The skin closes the service side of a welded machine cabinet whose tube frame is 1,396 mm wide outside its legs; it reaches from 110 to 725 mm above the floor, and removable side panels start 31 mm behind its face. With x from the cabinet's middle and z from the floor, it must leave a doorway of x ±452, z 160 to 675, a connection recess of 118 x 318 at (-581, 348) and a breaker window of 82 x 55 at (-581, 619) with M4 screws at ±29, ±36. At x = 576 it passes two 14 mm unions at z 478 and 420, and two 20 mm water pipes at z 353 and 276 with M5 screws 46 apart, and it carries M3 label screws at x = 573, z 500, 448, 381 and 303. The shop needs 100 a year.

One sheet of 2 mm DC01 does the whole side: a laser cuts every opening in one clamping, so their positions agree without a jig. Two bends turn the ends back by 30 mm. These returns wrap the legs, stiffen the tall edges and stop 1 mm short of the side panels.

The upright strip between recess and doorway is 70 mm wide. The recess stays 60 mm from the outer face of the bend, so folding does not pull its edge. Holes are 0.4 mm over the unions and 1 mm over the water pipes, whose own screws locate them. The skin is welded to the frame, which makes it a shear panel round the doorway, and is then powder-coated with it.

The part in CadQuery (millimetres):

```python
"""Rear skin."""

import cadquery as cq


def both(half, middle=0):
    return middle - half, middle + half


def grid(xs, zs):
    """Every point with one of these x and z."""
    return [(x, z) for x in xs for z in zs]


CLEAR = {3: 3.4, 4: 4.5, 5: 5.5, 6: 6.6, 8: 9}
SHEET = 2
WIDTH = 1400
CABINET_Z = (110, 725)
SKIN_RETURN = 30
DOORWAY_HALF, DOORWAY_Z = 452, (160, 675)
SERVICE_AT = (-581, 348)
SERVICE_SIZE = (118, 318)
UNION_D = 14
BREAKER_AT, BREAKER_WINDOW, BREAKER_SCREWS = (-581, 619), (82, 55), (29, 36)
PORT_X, HEAD_PORT_Z, SOURCE_PORT_Z = 576, (478, 420), (353, 276)
PORT_D = 20
PORT_SCREWS = 46
TAG_HOLES = grid([573], (500, 448, 381, 303))


def block(width, y, radius):
    """A block from y to the rim of the returns, rounded along its two upright edges at y."""
    return (
        cq.Workplane("XY", origin=(0, y, CABINET_Z[0]))
        .box(width, SKIN_RETURN - y, CABINET_Z[1] - CABINET_Z[0], centered=(True, False, False))
        .edges("|Z and <Y")
        .fillet(radius)
    )


def breaker_screws(x, z):
    return grid(both(BREAKER_SCREWS[0], x), both(BREAKER_SCREWS[1], z))


skin = block(WIDTH, 0, 2 * SHEET).cut(block(WIDTH - 2 * SHEET, SHEET, SHEET))

result = (
    skin.copyWorkplane(cq.Workplane("XZ"))
    .pushPoints([(0, sum(DOORWAY_Z) / 2)])
    .rect(2 * DOORWAY_HALF, DOORWAY_Z[1] - DOORWAY_Z[0])
    .cutBlind(-SHEET)
    .pushPoints([SERVICE_AT])
    .rect(*SERVICE_SIZE)
    .cutBlind(-SHEET)
    .pushPoints([BREAKER_AT])
    .rect(*BREAKER_WINDOW)
    .cutBlind(-SHEET)
    .pushPoints(breaker_screws(*BREAKER_AT))
    .circle(CLEAR[4] / 2)
    .cutBlind(-SHEET)
    .pushPoints(grid([PORT_X], HEAD_PORT_Z))
    .circle((UNION_D + 0.4) / 2)
    .cutBlind(-SHEET)
    .pushPoints(grid([PORT_X], SOURCE_PORT_Z))
    .circle((PORT_D + 1) / 2)
    .cutBlind(-SHEET)
    .pushPoints(grid(both(PORT_SCREWS / 2, PORT_X), SOURCE_PORT_Z))
    .circle(CLEAR[5] / 2)
    .cutBlind(-SHEET)
    .pushPoints(TAG_HOLES)
    .circle(CLEAR[3] / 2)
    .cutBlind(-SHEET)
)
```
